This soft edge crosses each end of a 12 t driverless vehicle. On a touch it must close a contact strip, then give way until the vehicle has stopped, about 12 mm later; allow at least twice that.

- Rail: a C channel, 44 mm wide and 12 deep, with a mouth of 24, walls of 2.5 and a back 4.5 thick. It is open at both ends, and its middle lies 62 mm above the floor when the vehicle is empty. A load of 12 t sinks it by 12.
- Length between end caps: 1,289 mm.
- Contact strip: 16 x 6 mm and 1,217 long, with its lead at one end. It must lie close behind the front face.
- The lead, 5 mm thick, leaves through the rail's back 340 mm from the middle. It lies in a 9 mm rubber sleeve, which is pushed in from behind and ends flush with the rail's front.
- Room: no lower than 30 mm above the floor, and no more than 75 mm out from the rail's back.
- It must come off without tools behind the rail.
- Dusty hall; 60 a year.

The section is the same from end to end, so I extrude it in EPDM and cut it to length.

It is 54 mm high and 66 deep, with R23 corners at the nose. Behind the nose a slot of 18 x 7 mm holds the contact strip, with 5 mm of rubber in front, so a light touch reaches it. A 4 mm web backs the strip. Behind that lies a hollow 33 mm deep between 5 mm walls, which is more than twice the 12 mm needed.

Its underside is 62 - 27 = 35 mm above the floor when the vehicle is empty, but only 23 under 12 t. That misses the 30 asked. The rail must sit at least 7 mm higher, and the cover plate and the corner scanners' guards just above it must move up as far.

A solid T foot, 38.4 mm wide and 4.4 thick, slides into the rail from its end with 0.3 mm of play. Rubber skirts cover the channel's flanks, so nobody strikes aluminium or catches on it.

Two 9 mm holes are cut afterwards. One at 340 mm opens the base for the lead and its sleeve. These pin the foot in the rail, so before the rubber can slide off, the sleeve is pulled back by hand and the lead freed at its far end. The glued end caps and the bead of glue that holds the foot are cut from outside. As drawn, the lead's far end is on the safety relay, under a screwed hatch, so the rubber does not come off without tools behind the rail. The lead must end just behind the vehicle's end wall instead, on lever terminals in a box with a snap lid. Its bare wires can then be freed by hand and drawn out through the hole. The other, near the strip's end, goes through the web as well, so the lead can turn back and run along the hollow.

CAD program (FreeCAD, mm):

```python
"""End bumper: x along the rail, y up, z out. The origin is at the middle of the rail's back, 62 above the floor when the vehicle is empty."""

import FreeCAD as App
import Part
from FreeCAD import Vector

GAP = 1
BUMPER_H = 54
BUMPER_OUT = 66
BUMPER_R = 23
BUMPER_WALL = 5
BUMPER_CAP = 8
END_BUMPER = 1305
RAIL_W, RAIL_T, RAIL_BACK, RAIL_WALL, RAIL_MOUTH, RAIL_PLAY = 44, 12, 4.5, 2.5, 24, 0.3  # a C channel
STRIP, STRIP_AT, STRIP_SHORT, BUMPER_WEB = (16, 6), 54, 36, 4  # the contact strip lies on a web just under the nose
END_LEAD = 340
LEAD_HOLE = 9


def field(u0, u1, v0, v1):
    """A rectangle between four edges, extruded from x0 to x1."""
    return Part.makeBox(x1 - x0, u1 - u0, v1 - v0, Vector(x0, u0, v0))


def outline(*points):
    """A polygon, extruded from x0 to x1; a third number rounds that corner."""
    corners = [Vector(x0, p[0], p[1]) for p in points]
    solid = Part.Face(Part.makePolygon(corners + corners[:1])).extrude(Vector(x1 - x0, 0, 0))
    for u, v, r in (p for p in points if len(p) == 3):
        edges = [e for e in solid.Edges
                 if all(abs(w.Y - u) < 1e-6 and abs(w.Z - v) < 1e-6 for w in e.Vertexes)]
        solid = solid.makeFillet(r, edges)
    return solid


def bar(d, z0, z1, place=(0, 0)):
    """A round bar along z."""
    return Part.makeCylinder(d / 2, z1 - z0, Vector(place[0], place[1], z0))


# (up, out)
BUMPER_NOSE = [(BUMPER_H / 2, 0), (BUMPER_H / 2, BUMPER_OUT, BUMPER_R), (-BUMPER_H / 2, BUMPER_OUT, BUMPER_R), (-BUMPER_H / 2, 0)]
BUMPER_HOLLOW = [(s * (BUMPER_H / 2 - BUMPER_WALL), out, r) for s, out, r in
                 ((-1, RAIL_T + BUMPER_WALL, 2), (1, RAIL_T + BUMPER_WALL, 2), (1, STRIP_AT - BUMPER_WEB, 7), (-1, STRIP_AT - BUMPER_WEB, 7))]
END_RUBBER = END_BUMPER - 2 * BUMPER_CAP
END_WEB = (END_RUBBER - STRIP_SHORT) / 2


def rail_section(play=0):
    """A C channel. The rubber's solid T foot slides in from the end, and its skirts cover the channel's flanks."""
    foot, neck = RAIL_W / 2 - RAIL_WALL - play, RAIL_MOUTH / 2 - play
    inside = field(-foot, foot, RAIL_BACK + play, RAIL_T - RAIL_WALL - play).fuse(
        field(-neck, neck, RAIL_BACK + play, RAIL_T))
    return field(-RAIL_W / 2 - play, RAIL_W / 2 + play, 0, RAIL_T).cut(inside)


x0 = -END_RUBBER / 2
x1 = END_RUBBER / 2
lead = END_LEAD
web = END_WEB

# A touch closes the strip, and the hollow gives 33. The scanners slow the vehicle to 6 m/min before anything can touch it, and so does
# muting them: laden and downhill it then stops within 12. From the full 15 m/min it takes 43 on the level.
rubber = outline(*BUMPER_NOSE)
rubber = rubber.cut(outline(*BUMPER_HOLLOW))
rubber = rubber.cut(field(-STRIP[0] / 2 - GAP, STRIP[0] / 2 + GAP, STRIP_AT, STRIP_AT + STRIP[1] + GAP))
rubber = rubber.cut(rail_section(RAIL_PLAY))
rubber = rubber.cut(bar(LEAD_HOLE, 0, RAIL_T + BUMPER_WALL, (lead, 0)))
rubber = rubber.cut(bar(LEAD_HOLE, 0, STRIP_AT, (web, 0)))

result = rubber.removeSplitter()
Part.show(result)
```
